The cap closes the rear of a robot's forearm barrel and carries the first gears of its roll drive, in grease. From the roll axis and the barrel's rear face, which has six M4 threads and two 4 mm dowels on a 137 mm circle, it must clear an 87 mm gear standing 14 mm out and hold a 55 mm tube on the axis; a shaft parallel to the axis, 51 mm to the right, has its front bearing in the barrel, ends 52 mm out in a 22 × 7 mm bearing and carries a 40 mm wheel. A motor with a 30 mm pilot lies crosswise, 30 mm out and 7 mm above the axis, its face 99 mm to the right, and its pinion runs in two 26 × 8 mm bearings with up to 1,480 N of thrust. Two M4 screws on a 46 mm circle hold the motor, and two M3 screws on a 62 mm circle the tube; the motor's sheet guard, 58 mm wide inside, takes one M4 screw above and one below, 34 mm out and 62 mm to the right. Yearly need: 1,500.

Two shafts cross at right angles here and their gears need exact positions, so one rigid piece should hold both. I cast it in A356 in sand, without a core: the pattern draws out of the sand toward the barrel, and every bore is cut from the solid. The nose and the boss round the shaft's bearing run 51 and 58 mm along the draw, and straight sides of that length would tear the sand, so theirs widen by 1.2° toward the barrel, which adds 1.1 and 1.2 mm a side. That makes the boss 59 mm wide at the guard's screws, 1 mm too much, so it is milled back to 58 mm where the guard lies. The nose is cast 3 mm too long, and the motor's face is milled from that, square to its bore.

The shaft's other bearing sits in the barrel. The seat for this one is therefore bored in the same set-up as the dowel holes, which are reamed 4.03 mm to slip over the dowels. Both the shaft's seat and the crosswise bore leave 0.5 mm for a shim, to set the gears' mesh.

A nose 42 mm high at its rear and 44 mm at the barrel surrounds the 26 mm bore, leaving at least 8 mm of wall. Its shoulder narrows to 20 mm, or 21 mm at the chamfered edge; inward thrust presses on it with 1,480 / (π/4 × (26² − 21²)) = 8.0 MPa on average. The wheel's room leaves only 1 mm of metal behind it at one point: to be tested.

A 104 mm recess, 15 mm deep, clears the large gear by 1 mm at its end. M6 ports above and below let grease in and out.

The part in FreeCAD (millimetres):

```python
"""Gear cap. x points forward, y left and z up; the roll axis lies along x at y = 0, z = 200, and the barrel's rear face at x = 130."""

import math
import FreeCAD as App
import Part
from FreeCAD import Vector

ROLL_Z = 200
DRAFT = 1.2
LEAD_IN = 0.5
SNUG = 0.01
SLIP = 0.03  # a dowel's hole in the piece that comes off is reamed this much over
PITCH = {3: 0.5, 4: 0.7, 5: 0.8, 6: 1.0, 8: 1.25, 10: 1.5, 16: 1.5}
DRILL_POINT = 140
FORE, AFT, LEFT, RIGHT, UP, DOWN = Vector(1, 0, 0), Vector(-1, 0, 0), Vector(0, 1, 0), Vector(0, -1, 0), Vector(0, 0, 1), Vector(0, 0, -1)


def across(x):
    return facing(FORE, (x, 0, 0))


def facing(way, at=(0, 0, 0)):
    x_dir = LEFT if abs(way.x) > 0.9 else FORE
    return App.Placement(Vector(*at), App.Rotation(x_dir, way.cross(x_dir), way, "ZXY"))


def polar(r, angle):
    return Vector(r * math.cos(math.radians(angle)), r * math.sin(math.radians(angle)), 0)


def rect(u0, u1, v0, v1, r=0):
    return [(u0, v0, r), (u1, v0, r), (u1, v1, r), (u0, v1, r)]


def circle(way, at, across_d, count, start=0):
    """The spots of a bolt circle."""
    return [facing(way, at).multVec(polar(across_d / 2, start + 360 * k / count)) for k in range(count)]


def shifted(spots, way, by):
    return [s + way * by for s in spots]


SMALL_MOTOR = 40
SMALL_PILOT = 30
SMALL_PCD = 46
MODULE = 1
ROLL_TEETH = (17, 85)
HYPOID_WHEEL = (12, 40, 10)
HYPOID_OFFSET = 7
ROLL_PINION_Y = -MODULE * sum(ROLL_TEETH) / 2
PINION_BEARING = (8, 22, 7)
SHIM = (16, 21.9, 0.5)
THRUST_BEARING = (10, 26, 8)
HUB_SEAL = (55, 68, 8)
BARREL_R = 75
BARREL_REAR = 130
BARREL_END = (BARREL_REAR, 0, ROLL_Z)
CAP_PCD = 137
CAP_TAPS = circle(AFT, BARREL_END, CAP_PCD, 6, 30)
BARREL_DOWELS = circle(AFT, BARREL_END, CAP_PCD, 2, 60)  # they line up the two bearings of the shaft parallel to the roll axis
CAP_REAR, CAP_BOSS, CAP_BOSS_REAR, CAP_BOSS_Y, MOTOR_4_X, MOTOR_4_Y = 94, 29, 72, -76, 100, -99
THRUST_FLOOR, NOSE_HALF = 26, SMALL_MOTOR / 2 + 1
NOSE_REAR = MOTOR_4_X - NOSE_HALF
MOTOR_STOCK = 3  # cast on the motor's face, and milled off
GUARD_SEAT = [(CAP_BOSS_REAR - 1, MOTOR_4_Y), (118, MOTOR_4_Y), (103, -50, 5), (CAP_BOSS_REAR - 1, -50)]  # from above: where the mill passes for the guard, clear of the dome

# seats: way, at, steps of (diameter, depth)
CAP_FACE = (FORE, BARREL_END, [(104, 15), (HUB_SEAL[0], 37)])
PINION_X = 78
CAP_PINION = (FORE, (BARREL_REAR, ROLL_PINION_Y, ROLL_Z), [(HYPOID_WHEEL[1] + 2, 27), (24, 44), (PINION_BEARING[1] - SNUG, BARREL_REAR - PINION_X + SHIM[2])])
MOTOR_4_AT = (MOTOR_4_X, MOTOR_4_Y, ROLL_Z + HYPOID_OFFSET)
CAP_MOTOR = (RIGHT, MOTOR_4_AT, [(SMALL_PILOT, 3), (THRUST_BEARING[1], THRUST_FLOOR), (20, 41)])

# holes: kind, diameter, depth, way, spots, sink
CAP_HOLES = ("drill", 4.5, 13, AFT, shifted(CAP_TAPS, AFT, 12), (7.6, 26))
CAP_DOWELS = ("ream", 4 + SLIP, 7, FORE, BARREL_DOWELS)
MOTOR_4_TAPS = ("tap", 4, 9, RIGHT, circle(RIGHT, MOTOR_4_AT, SMALL_PCD, 2, 45))
LINER_TAPS = ("tap", 3, 7, AFT, circle(AFT, (CAP_REAR, 0, ROLL_Z), 62, 2, 90))
GREASE_SPOTS = circle(AFT, (CAP_REAR, 0, ROLL_Z), 96, 2, 90)  # inlet below, outlet above
CAP_GREASE = ("tap", 6, 10, AFT, GREASE_SPOTS)
CAP_GREASE_WAYS = ("drill", 5, 22, AFT, GREASE_SPOTS)
ROLL_GUARD_TAPS = [("tap", 4, 7, way, [Vector(MOTOR_4_X - 4, CAP_BOSS_Y + 14, ROLL_Z + way.z * CAP_BOSS)]) for way in (UP, DOWN)]
CAP_SEATS = [CAP_FACE, CAP_PINION, CAP_MOTOR]
CAP_DRILLING = [CAP_HOLES, CAP_DOWELS, MOTOR_4_TAPS, LINER_TAPS, CAP_GREASE_WAYS, CAP_GREASE, *ROLL_GUARD_TAPS]


def outline(corners, plane):
    """A face through corners (u, v) or (u, v, radius)."""
    spots, arcs = [plane.multVec(Vector(c[0], c[1], 0)) for c in corners], []
    for k, corner in enumerate(corners):
        p = spots[k]
        if len(corner) < 3 or not corner[2]:
            arcs.append((p,))
            continue
        a, b = (spots[k - 1] - p).normalize(), (spots[(k + 1) % len(spots)] - p).normalize()
        half = math.acos(a.dot(b)) / 2
        run = corner[2] / math.tan(half)
        arcs.append((p + a * run, p + (a + b).normalize() * (corner[2] / math.sin(half) - corner[2]), p + b * run))
    edges = []
    for arc, following in zip(arcs, arcs[1:] + arcs[:1]):
        if len(arc) == 3:
            edges.append(Part.Arc(*arc).toShape())
        if (following[0] - arc[-1]).Length > 1e-6:
            edges.append(Part.LineSegment(arc[-1], following[0]).toShape())
    return Part.Face(Part.Wire(edges))


def lean(height, draft=DRAFT):
    return abs(height) * math.tan(math.radians(draft))


def block(x, y0, y1, z0, z1, r, edge):
    """A rounded rectangle drawn from x to the barrel, widening with the draft, with a rounded rim at x."""
    by = lean(BARREL_REAR - x)
    rear = outline(rect(y0, y1, z0, z1, r), across(x))
    front = outline(rect(y0 - by, y1 + by, z0 - by, z1 + by, r + by), across(BARREL_REAR))
    solid = Part.makeLoft([front.OuterWire, rear.OuterWire], True, True)
    return solid.makeFillet(edge, [e for e in solid.Edges if abs(e.CenterOfMass.x - x) < 1e-3])


def spun(profile, way=UP, at=(0, 0, 0)):
    """A profile of (radius, height) or (radius, height, fillet) revolved about `way`."""
    return outline(profile, facing(way, at) * facing(RIGHT)).revolve(Vector(*at), way, 360)


def boss(d, height, way, at):
    """A drafted boss whose top lies at `at`."""
    return spun([(0, 0), (d / 2, 0), (d / 2 + lean(height, 2), -height), (0, -height)], way, at)


def drilled(kind, d, depth):
    """Diameter and full depth of the drill that goes first."""
    if kind == "tap":
        return round(d - PITCH[d] + 0.01, 1), depth + 2 * PITCH[d]
    if kind == "ream":
        return round(d - (0.2 if d < 13 else 0.5), 1), depth + 1
    return d, depth


def point_length(d):
    return d / 2 / math.tan(math.radians(DRILL_POINT / 2))


def seat_cutter(way, at, steps):
    """What a seat takes away."""
    profile, top = [(0, 0.2), (steps[0][0] / 2 + LEAD_IN, 0.2)], 0
    for d, depth in steps:
        profile += [(d / 2 + LEAD_IN, -top), (d / 2, -top - LEAD_IN), (d / 2, -depth)]
        top = depth
    return spun(profile + [(0, -top)], way, at)


def hole_cutters(kind, d, depth, way, spots, sink=None):
    """What a set of holes takes away."""
    drill_d, drill_depth = drilled(kind, d, depth)
    mouth = [(0, sink[1]), (sink[0] / 2, sink[1]), (sink[0] / 2, 0), (d / 2, 0)] if sink else [(0, 1.5), (d / 2, 1.5)]
    finish = [] if kind == "drill" else [(d / 2, -depth), (drill_d / 2, -depth)]
    end = [(drill_d / 2, -drill_depth), (0, -drill_depth - point_length(drill_d))]
    return [spun(mouth + finish + end, way, spot) for spot in spots]


def gear_cap_casting():
    low, high = ROLL_Z - CAP_BOSS, ROLL_Z + CAP_BOSS
    dome = spun([(0, BARREL_REAR), (BARREL_R, BARREL_REAR), (BARREL_R - 1, 110, 14), (42, CAP_REAR + 3, 3), (40, CAP_REAR), (0, CAP_REAR)], FORE, (0, 0, ROLL_Z))
    # boss and nose widen toward the barrel, so that the pattern draws out of the sand that way
    pinion_boss = block(CAP_BOSS_REAR, CAP_BOSS_Y, CAP_BOSS_Y + 40, low, high, 6, 3)
    nose = block(NOSE_REAR, MOTOR_4_Y - MOTOR_STOCK, MOTOR_4_Y + 30, MOTOR_4_AT[2] - NOSE_HALF, MOTOR_4_AT[2] + NOSE_HALF, 4, 2)  # holds the hypoid pinion's bearings
    casting = dome.fuse(pinion_boss).removeSplitter()
    casting = casting.fuse(nose).removeSplitter()
    return casting.fuse([boss(16, 14, AFT, spot) for spot in GREASE_SPOTS]).removeSplitter()


cap = gear_cap_casting()
cap = cap.cut(Part.makeBox(100, 20, 100, Vector(50, MOTOR_4_Y - 20, ROLL_Z - 50)))  # the motor's face, milled
cap = cap.cut([outline(GUARD_SEAT, facing(UP, (0, 0, z))).extrude(UP * 3) for z in (ROLL_Z + CAP_BOSS, ROLL_Z - CAP_BOSS - 3)])  # the guard's seats, milled
cap = cap.removeSplitter()
for seat in CAP_SEATS:
    cap = cap.cut(seat_cutter(*seat))
for holes in CAP_DRILLING:
    cap = cap.cut(hole_cutters(*holes))

result = cap
Part.show(result)
```
